At a robot's wrist, a toothed pulley turns at up to 360°/s beside the paint gun's hoses, and this guard boxes it in. Measured outward from the forearm's middle plane, the wrist drum's flat face, 122 mm across, is at 30 mm, the pulley fills 31 to 46 mm with flanges 81.2 mm across (on one side of the wrist its 26 mm hub goes on to 49 mm), and the fixed cheek that carries the guard begins at 50 mm, with a 44 mm bore on the wrist's axis and M3 threads at 33 mm radius, at 0°, 120° and 240°. The belt leaves toward 180° into another guard, 82.4 mm wide inside with 1.5 mm walls, that ends 64 mm from the axis but for a tongue, 81.8 mm wide and between 29 and 31 mm, which goes on 14 mm round the drum to shut the channel there, and the forearm's side sheet ends 40 mm from the axis, between 47 and 50 mm. On one side of the wrist, a stop pin 8.5 mm across stands out from the drum to 49 mm, at 56 mm radius, and at 122° either way from 0° it meets a polyurethane buffer 8 mm long. The buffers and their blocks begin 43 mm from the channel's middle line. We need 60 a year for a solvent booth.

There is barely room for a wall here, and the shape is a round cup that opens into a straight channel. Sintered PA12 makes it in one piece without a tool, which suits 60 a year.

The wall is 1.5 mm thick with 41.2 mm inside radius, so the pulley's flanges pass with 0.6 mm to spare. The rim stops at 30.5 mm, half a millimetre from the drum, and the drum's own face then closes the cup without a lid.

The floor is 3.5 mm thick and lies on the cheek, half a millimetre behind the pulley. That is thick enough for three M3 countersunk heads to lie flush. It has the cheek's 44 mm bore.

Toward the belt, only the two side walls go on. They end 0.3 mm short of the next guard, and are cut back to 46.7 mm so that they pass inside the forearm's sheet.

The stop pin would strike these walls if they ran straight: it meets its buffer only 0.54 mm clear of such a wall, and would touch once it had pressed the buffer in by 0.85 mm, a tenth of its length. So both walls and the floor's edge step in by 1 mm between 20 and 45 mm from the axis, to 41.7 mm outside and 40.2 mm inside. The walls' inner faces step in over a longer stretch, from 18 to 47 mm, because with both steps in line only 0.5 mm of wall would be left at each; the tongue, which ends 50 mm from the axis, still has 3 mm. The buffer can give by 2.3 mm before the pin touches, and the belt's back, at 39.4 mm, still has 0.8 mm.

The part in OpenSCAD (millimetres):

```openscad
// Pulley guard. Lies on the cheek's inner face, round the pulley, and meets the belt's guard. The drum's face closes it.

$fn = 192;
eps = 0.01;

FOREARM_LENGTH = 900;
CLEAR = 3.4;  // for an M3 screw
FOREARM_WIDTH = 100;
FOREARM_SHEET = 3;
FOREARM_END = 860;
FOREARM_INNER = FOREARM_WIDTH / 2 - FOREARM_SHEET;

// the next guard, which shuts the belt in: half its inside width, its wall, and at seam its end from the wrist's axis
half = 41.2;
wall = 1.5;
seam = -64;

// where its wall and its floor begin, from the middle
rim = 30.5;
floor_z = 46.5;
PULLEY_GUARD_SCREWS = [for (k = [0:2]) 33 * [cos(120 * k), sin(120 * k)]];
GUARD_PLAY = 0.3;
CHEEK_BORE = 44;

// the walls step in past the wrist's stop pin: by how much, and where along their inner and outer faces
PIN_STEP = 1;
PIN_STEP_INSIDE = [-47, -18];
PIN_STEP_OUTSIDE = [-45, -20];

CHEEK_Z = FOREARM_WIDTH / 2;
outside = half + wall;
back = FOREARM_END - FOREARM_LENGTH + GUARD_PLAY;
wall_top = FOREARM_INNER - GUARD_PLAY;

module rect(x0, x1, y0, y1) {
    translate([x0, y0]) square([x1 - x0, y1 - y0]);
}

module both_sides() {
    for (side = [0, 1]) mirror([0, side, 0]) children();
}

module outline() {
    circle(outside);
    rect(seam + GUARD_PLAY, 0, -outside, outside);
}

module walls() {
    difference() {
        outline();
        circle(half);
        rect(seam - 1, 0, -half, half);
    }
    both_sides()
        rect(PIN_STEP_INSIDE[0], PIN_STEP_INSIDE[1], half - PIN_STEP, outside - PIN_STEP);
}

module floor_plate() {
    difference() {
        intersection() {
            outline();
            rect(back, outside + 1, -outside - 1, outside + 1);
        }
        circle(d = CHEEK_BORE);
    }
}

// Hole for an ISO 10642 screw, from the face upward by depth
module countersink(screw, depth) {
    translate([0, 0, -eps]) {
        cylinder(d = CLEAR, h = depth + 2 * eps);
        cylinder(r1 = 1.12 * screw + eps, r2 = screw / 2, h = 0.62 * screw + eps);
    }
}

difference() {
    union() {
        translate([0, 0, rim]) linear_extrude(wall_top - rim) walls();
        translate([0, 0, floor_z]) linear_extrude(CHEEK_Z - floor_z) floor_plate();
    }

    // the floor's edge too
    translate([0, 0, rim - eps])
        linear_extrude(CHEEK_Z - rim + 2 * eps)
            both_sides()
                rect(PIN_STEP_OUTSIDE[0], PIN_STEP_OUTSIDE[1], outside - PIN_STEP, outside + 1);

    for (p = PULLEY_GUARD_SCREWS)
        translate([p[0], p[1], floor_z]) countersink(3, CHEEK_Z - floor_z);
}
```
